A 385 nm LED module takes 60 W, of which at least 6 W leaves as light, so this part must shed up to 54 W into the air that a 120 mm fan blows upward from below. Taking the LED's axis and the face of the optical housing as zero, it bolts to the housing by four M4 at y ±30, z ±18, and carries the LED's copper board (20 wide, from z -38 to 11) on M3 screws at z 7.5 and -20, with a thermistor lug on an M3 at y 25, z -36. On its way into the machine it passes a frame wall 58 mm out from the housing, and a plate lies 38 mm above the axis, with an air slot 60 wide; 300 a year.

54 W in 58 mm of depth calls for many thin fins. I use 13, each 1 mm thick, 48 deep and 85 high, at 4 mm pitch. Their faces add up to 13 x 2 x 48 x 85 = 0.106 m². At 20 W/m²K in the fan's stream that means 54 / (0.106 x 20), about 25 K above the air; to be tested.

Gaps of 3 mm and 48 deep are 16 to 1, too slender for a milling cutter. So the fins are skived from a sawn 6063 block, which keeps them in one piece with the base.

They stand upright, along the air's path. The base is 8 thick, enough for M3 threads 5.5 deep that don't break through. It is 80 wide while the fins take only 49, which leaves an ear on each side for the M4 screws. The whole is 56 deep and clears the wall by 2 mm.

CAD program (build123d, mm):

```python
"""LED heat sink. Upright skived fins over the intake fan, with an ear for the screws at each side; the base is x = 0."""

from build123d import *

RIGHT = (1, 0, 0)
SIDES = (-1, 1)


def four(a, b, at=(0, 0)):
    """The corners of a rectangle a x b."""
    return [(at[0] + s * a / 2, at[1] + t * b / 2) for t in SIDES for s in SIDES]


PITCH = {3: 0.5, 4: 0.7, 5: 0.8, 6: 1, 8: 1.25, 10: 1.5}
CLEAR = {3: 3.4, 4: 4.5, 5: 5.5, 6: 6.6, 8: 9, 10: 11}
LED_SINK_W, LED_SINK_H, LED_SINK_TOP, LED_BASE, LED_FIN, LED_SINK_SCREWS = 80, 85, 27, 8, 48, four(60, 36)
LED_FINS, LED_FIN_T, LED_FIN_PITCH = 13, 1, 4
LED_SCREWS = [(0, 7.5), (0, -20)]
LED_PROBE = (25, -36)


def facing(points, way):
    return Locations(*[Plane(p, z_dir=way) for p in points])


def rod(points, way, d, length, mode=Mode.ADD):
    with facing(points, way):
        Cylinder(d / 2, length, align=(Align.CENTER, Align.CENTER, Align.MIN), mode=mode)


def drill(points, way, d, depth):
    rod(points, way, d, depth, Mode.SUBTRACT)


def tap(points, way, d, depth):
    """A blind thread; the drill goes three pitches deeper."""
    drill(points, way, d, depth)
    drill(points, way, d - PITCH[d], depth + 3 * PITCH[d])


def on_x(x, places):
    return [(x, y, z) for y, z in places]


with BuildPart() as sink:
    with BuildSketch(Plane.XY.offset(LED_SINK_TOP)):
        Rectangle(LED_BASE, LED_SINK_W, align=(Align.MIN, Align.CENTER))
        with Locations((LED_BASE, 0)):
            with GridLocations(0, LED_FIN_PITCH, 1, LED_FINS):
                Rectangle(LED_FIN, LED_FIN_T, align=(Align.MIN, Align.CENTER))
    extrude(amount=-LED_SINK_H)
    drill(on_x(0, LED_SINK_SCREWS), RIGHT, CLEAR[4], LED_BASE)
    tap(on_x(0, [*LED_SCREWS, LED_PROBE]), RIGHT, 3, 5.5)

result = sink.part
```
